- One of four shafts that stop a robot's lifting plate from turning, and end its upward travel.
- Datum: foot of the fixed housing, heights in mm.
- Housing: bronze bush, bore 25, from 125 to 205. Below it a shoulder at 117 with a 27 bore, then a 33 bore down to the foot. The shaft goes in from below. A rubber buffer on top of the housing, from 205 to 211, surrounds the shaft with a 26 bore.
- Lifting plate: underside at 211 when down. It works over 60 and must be stopped at 62. One M8 × 20 screw comes down through 7 of plate.
- Side force at the plate: 400 N at worst, when raised.
- A runaway lift drive pushes 24 kN, shared by four shafts.
- Dry running on graphite-plugged bronze, indoors.
- 1,600 a year.

The stop needs a head below the housing's shoulder, so I turn shaft and head from one bar of C45. The running surface is induction hardened, ground and chromed for the bronze. With the plate down, the bush reaches to 6 mm below the shaft's top, so the hardened surface must start there, alongside the thread. A case about 1.5 mm deep leaves the core soft for the M8.

The length follows from the stop: 211 + 62 − 117 = 156 mm. When the plate is up at 60 mm, the shaft still fills the whole 80 mm bush.

The diameter is 24.92 mm, which leaves 0.08 mm of play, so that four shafts on one plate do not bind. With the plate raised, 400 N acts 66 mm above the bush: 26 N m, or 17 MPa.

The head is 31 mm across and 8 mm thick, 1 mm clear of the bore around it. It meets the shoulder on a ring 2 mm wide. A quarter of 24 kN there is 6,000 / 182 = 33 MPa. The M8 thread, 18 mm deep, takes the same 6 kN.

Round all over, the shaft would have nothing to hold it by: free in the bush, it would turn with the plate's screw, and a grip on the running surface would mar it. So I mill two flats, 22 mm across, on the top 5 mm. With the plate down, they end 1 mm above the bush. Until it is screwed on, the shaft drops 47 mm, down to the housing's foot, where the M8 × 20 can't reach it. So with the plate raised, a 150 mm M8 rod through the screw's hole draws it up, and a hand keeps it there while the screw takes the rod's place. A spanner 4 mm thick on the flats then stops it turning.

CAD program (FreeCAD, mm):

```python
"""Guide shaft, threaded end up.

The origin is on the head's upper face, 55 mm above the housing's foot when the plate is down.
PAD (the housing's foot) and LIFT_Z (the plate's underside) are heights above the floor.
"""

import math
import FreeCAD as App
import Part
from FreeCAD import Vector

PAD = 50
END_THREAD = 18
BUFFER_T = 6
STROKE = 60
LIFT_STOP = STROKE + 2  # the working stroke ends short of the hard stop
GUIDE_D = 25
BUSH_L = 80
GUIDE_PLAY = 0.08
FLATS = 22  # across the two flats, for a spanner
FLATS_L = 5  # they stay above the bush in use
LIFT_Z = 261
GUIDE_H = LIFT_Z - BUFFER_T - PAD
GUIDE_STOP = GUIDE_H - BUSH_L - 8
PITCH = {3: 0.5, 4: 0.7, 5: 0.8, 6: 1, 8: 1.25}
GUIDE_L = LIFT_Z - PAD - GUIDE_STOP + LIFT_STOP
GUIDE_SHAFT = [(0, -8), (15.5, -8, 0.5), (15.5, 0), ((GUIDE_D - GUIDE_PLAY) / 2, 0), ((GUIDE_D - GUIDE_PLAY) / 2, GUIDE_L, 1), (0, GUIDE_L)]


def broken(section):
    """A turned section with its chamfers worked out."""
    points = []
    for k, (r, z, *size) in enumerate(section):
        for other in (section[k - 1], section[(k + 1) % len(section)]) if size else ():
            share = size[0] / math.dist((r, z), other[:2])
            points.append((r + (other[0] - r) * share, z + (other[1] - z) * share))
        if not size:
            points.append((r, z))
    return points


def turn(section):
    points = [Vector(0, r, z) for r, z in broken(section)]
    half = Part.Face(Part.makePolygon(points + points[:1]))
    return half.revolve(Vector(0, 0, 0), Vector(0, 0, 1), 360)


def holes(shape, places, d, depth):
    """Plain holes, each down its place's z."""
    for p in places:
        shape = shape.cut(Part.makeCylinder(d / 2, depth, p - Vector(0, 0, depth)))
    return shape


def tapped(shape, places, d, depth):
    """Blind threads, drilled three pitches deeper."""
    shape = holes(shape, places, d, depth)
    return holes(shape, places, d - PITCH[d], depth + 3 * PITCH[d])


# its head is the lift's upper stop
shaft = turn(GUIDE_SHAFT)
shaft = tapped(shaft, [Vector(0, 0, GUIDE_L)], 8, END_THREAD)
for y in (-FLATS / 2 - GUIDE_D, FLATS / 2):  # the flats hold it while the plate's screw is driven
    shaft = shaft.cut(Part.makeBox(2 * GUIDE_D, GUIDE_D, FLATS_L, Vector(-GUIDE_D, y, GUIDE_L - FLATS_L)))

result = shaft.removeSplitter()
Part.show(result)
```
